Fine water spray cools the air that a smoke fan blows out. Six nozzles stand round the inside of the fan's 600 mm drum; this part feeds and carries them.

- Nozzle sockets every 60° from 0°, aimed halfway between straight inward and straight forward.
- One feed socket at 270°, pointing outward.
- Three mounting posts at 90°, 210° and 330°, pointing outward to the drum.
- Sockets and posts are stainless, are welded on, and locate by spigots 6.9 mm across and 1.5 long.
- The feed socket is 16 mm long and must stay inside the drum.
- Flow 15 L/min in all, pressure up to 10 bar.
- Blades and front guard leave 108 mm along the axis.
- Always wet, often with dirty water. 60 a year.

One hoop of tube does both jobs, pipe and frame. Separate hoses to six nozzles would flap in the air stream and need twelve joints.

The tube is 12.7 x 1.2 mm in 304, so it welds to its fittings and does not rust from inside. From the feed the water splits both ways, 7.5 L/min each through a 10.3 mm bore: 1.5 m/s, so the far nozzles get nearly the same pressure. At 10 bar the wall sees about 4 MPa.

The centreline radius is 276 mm. The tube's outside then lies 17.6 mm from the drum, just enough for the 16 mm feed socket.

Ten holes of 7 mm, each through one wall only, take the spigots; the six for nozzles are drilled at 45°. The hoop is rolled and butt welded at 30°, midway between two nozzles and 144 mm from the nearest hole, so the seam is clear of every other weld.

The part in CadQuery (millimetres):

```python
"""Mist ring. z runs forward along the drum's axis from the axis on which the fan tilts; the middle of the tube lies at z = 325."""

from math import cos, radians, sin
import cadquery as cq


def polar(radius, angle, centre=(0, 0)):
    return (centre[0] + radius * cos(radians(angle)), centre[1] + radius * sin(radians(angle)))


A_MIST, MIST_R, MIST_TUBE, MIST_SEAM, NOZZLES, NOZZLE_AIM = 325, 276, (12.7, 1.2), 30, 6, 45
MIST_FEED = 270
MIST_POSTS = (90, 210, 330)
MIST_HOLE = 7
MIST_SHOULDER = 6.45


def radial(angle, radius, along):
    """A place on a cylinder about z, with its own z pointing outward."""
    return cq.Location((0, 0, 0), (0, 0, 1), angle) * cq.Location((radius, 0, along), (0, 1, 0), 90)


def on_mist_ring(angle, aim=180):
    """Where a socket or post stands on the tube; aim counts from the way to the drum's axis toward the front."""
    turn = cq.Location((0, 0, 0), (0, 1, 0), aim + 180)
    return radial(angle, MIST_R, A_MIST) * turn * cq.Location((0, 0, MIST_SHOULDER))


NOZZLE_SEATS = [on_mist_ring(k * 360 / NOZZLES, NOZZLE_AIM) for k in range(NOZZLES)]
FEED_SEAT, POST_SEATS = on_mist_ring(MIST_FEED), [on_mist_ring(angle) for angle in MIST_POSTS]


def make_mist_ring():
    d, wall = MIST_TUBE
    section = cq.Plane(
        origin=(*polar(MIST_R, MIST_SEAM), A_MIST),
        xDir=(0, 0, -1),
        normal=(*polar(1, MIST_SEAM + 90), 0),
    )
    ring = (
        cq.Workplane(section)
        .circle(d / 2)
        .circle(d / 2 - wall)
        .revolve(360, (0, MIST_R, 0), (1, MIST_R, 0), clean=False)
    )
    hole = cq.Workplane("XY").cylinder(d, MIST_HOLE / 2).val()
    for seat in [*NOZZLE_SEATS, FEED_SEAT, *POST_SEATS]:
        ring = ring.cut(hole.moved(seat), clean=False)
    return ring


result = make_mist_ring()
```
